A cargo hook hangs under the middle of a heavy-lift drone. The belly plate alone can't carry it, so a beam has to lead the load out to two strong channels inside the hub.

Datum is the hub's centre, x to the right:
- The channels take M8 bolts at (±192, ±14) mm, through the belly plate.
- The hook takes M8 screws from above at (±45, 0) mm, with their heads on top of the belly plate, and has a flat top. Its load hangs at x = 15 mm.
- The beam lies flat against the belly. Hatches start 32 mm fore and aft of the centre line and must still open.

The load is 200 kg and may snatch to twice its weight: 3.9 kN. It hangs in the open, in rain and dust. 24 a year.

This is a beam on two supports, loaded at two points. The load hangs 15 mm off the middle, so the right support carries the larger share, 2.12 kN. The nearer screw is 147 mm inside it, so the largest bending moment is 311 N m.

The hatches leave 64 mm of width. A rectangular tube of 60 x 30 x 3 mm, laid flat, fits between them and hangs only 30 mm below the belly. At the hook's holes its section modulus is about 4,200 mm³, which gives 74 MPa; 6061-T6 yields at about 240.

It is stock tube, sawn to 440 mm, drilled in a jig and anodised. The length leaves 28 mm beyond the outer bolts.

All six holes are 9 mm and go through both walls. A tightened bolt would crush a hollow tube, so each hole gets a spacer inside, slid in from the open ends.

The model, in OpenSCAD:

```openscad
// Hook beam. It runs along z from its left end, so the hub's centre is at z = 220; x is up, and the belly lies on the face x = 15.

$fn = 96;

CLEAR_8 = 9;
BEAM_X = 170;
BEAM_LINE = BEAM_X + 22;  // the bolts in the channels' flanges
HOOK_BEAM = [440, 60, 30, 3];  // length, height, width, wall
HOOK_SCREW_X = 45;
HOOK_BOLT_Y = 14;
eps = 0.1;

function four(x, y) = [[x, y], [-x, y], [-x, -y], [x, -y]];

HOOK_BOLT_AT = four(BEAM_LINE, HOOK_BOLT_Y);
HOOK_SCREW_AT = [[HOOK_SCREW_X, 0], [-HOOK_SCREW_X, 0]];

length = HOOK_BEAM[0];
h = HOOK_BEAM[1];
w = HOOK_BEAM[2];
wall = HOOK_BEAM[3];

module tube() {
    linear_extrude(length)
        difference() {
            square([w, h], center = true);
            square([w - 2 * wall, h - 2 * wall], center = true);
        }
}

// Holes through both walls, placed along the beam from its middle
module bores() {
    for (p = concat(HOOK_BOLT_AT, HOOK_SCREW_AT))
        translate([0, p[1], length / 2 + p[0]])
            rotate([0, 90, 0])
                cylinder(d = CLEAR_8, h = w + 2 * eps, center = true);
}

difference() {
    tube();
    bores();
}
```
